Four keys on the front panel of a laboratory pump start and set its doses. They are pressed with wet gloves and wiped with 70% ethanol, and nothing may run through the panel to the circuit board behind it.

Take the board's surface and the centre of the key group as datum. Four tactile switches, 6 mm square, stand at ±7.6 mm both ways. Their plungers end 9.5 mm above the board and travel 0.3 mm at 2.5 N. The panel is parallel to the board: its inner face is at 11 mm and its outer surface at 13.5 mm. It has a 12.1 mm square opening over each switch. Keys should stand about 1 mm proud, and a press should take no more than 4 N.

Screw posts limit the part to 18.4 mm above and 18.9 mm below the centre, and the board's edge to 22 mm at each side. Make 3,000 a year.

I make the keys and their seal as one silicone mat, compression moulded. Silicone stands ethanol and stays flexible, so it can be key, hinge and gasket at once.

The mat is 35 mm square and stands on the board. A lip 0.8 mm wide and 2 mm high runs round all four keys. It reaches 11.4 mm, so the panel squeezes it by 0.4 mm. That seals the four openings with one line and also holds the mat down.

Each key is 11.5 mm square, which leaves 0.3 mm a side in its opening, and ends at 14.5 mm, 1 mm proud. Its underside just meets the plunger at 9.5 mm, so no travel is lost.

A web sloping at 45° joins each key to the mat. It is about 0.4 mm thick and 1.1 mm wide in plan, so it gives easily over the 0.3 mm stroke and leaves most of the force to the switch. Under each key the mat is hollow, 13.7 mm square, to clear the switch.

The board closes these hollows. Without a vent, a 0.3 mm press squeezes their air by about 3%, which adds some 0.5 N to the key. So the underside has two grooves 2 mm wide and 0.5 mm deep, one through each row of hollows, that run out at one edge of the mat; they lie behind the lip's seal, so no liquid reaches them from the panel.

The part in CadQuery (millimetres):

```python
"""Keypad. Four keys on thin webs in one mat. It stands on the control board at z = 0, and its lip seals on the inside of the panel."""

import cadquery as cq

DRAFT = 0.6
BOTH = (1, -1)
WALL = 3
BOARD_W = -14
KEY = 11.5
KEY_TOP = 0.5
KEYPAD, KEY_CELL, KEY_WEB, PLUNGER_H, LIP = 35, 13.7, 0.6, 9.5, (0.8, 2, 0.4)  # the lip's width, height and squeeze
KEYS = [(-a * 7.6, b * 7.6) for b in BOTH for a in BOTH]
KEY_VENT = (2, 0.5)  # width and depth of the air grooves under the mat


def at(z, plane="XY"):
    """A workplane at height z."""
    return cq.Workplane(plane, origin=(0, 0, z))


(lip_w, lip_h, squeeze), web = LIP, (KEY_CELL - KEY) / 2
base, knee = squeeze - WALL - BOARD_W - lip_h, PLUNGER_H - web

keys = cq.Sketch().push(KEYS).rect(KEY, KEY).reset().vertices().fillet(1).reset()
cells = cq.Sketch().push(KEYS).rect(KEY_CELL, KEY_CELL).reset().vertices().fillet(1 + web).reset()

lip_size = KEYPAD - 2
lip = at(base).rect(lip_size, lip_size).extrude(lip_h).edges("|Z").fillet(3)
lip_inside = (
    at(base)
    .rect(lip_size - 2 * lip_w, lip_size - 2 * lip_w)
    .extrude(lip_h)
    .edges("|Z")
    .fillet(3 - lip_w)
)

keypad = (
    at(0)
    .rect(KEYPAD, KEYPAD)
    .extrude(base)
    .edges("|Z")
    .fillet(4)
    .union(lip.cut(lip_inside))
    .cut(at(knee + KEY_WEB).placeSketch(cells).extrude(base - knee - KEY_WEB))
    .union(at(knee + KEY_WEB).placeSketch(cells).extrude(web, taper=45))
    .union(at(PLUNGER_H + KEY_WEB).placeSketch(keys).extrude(KEY_TOP - BOARD_W - PLUNGER_H - KEY_WEB, taper=1))
    .faces(">Z")
    .edges()
    .fillet(0.5)
    .cut(at(knee, "YX").placeSketch(cells).extrude(knee, taper=-DRAFT))
    .cut(at(knee).placeSketch(cells).extrude(web, taper=45))
    # from each left key, through the hollow beside it and out at the right edge
    .cut(at(0).pushPoints(KEYS[::2]).rect(KEYPAD, KEY_VENT[0], centered=(False, True)).extrude(KEY_VENT[1]))
)

result = keypad
```
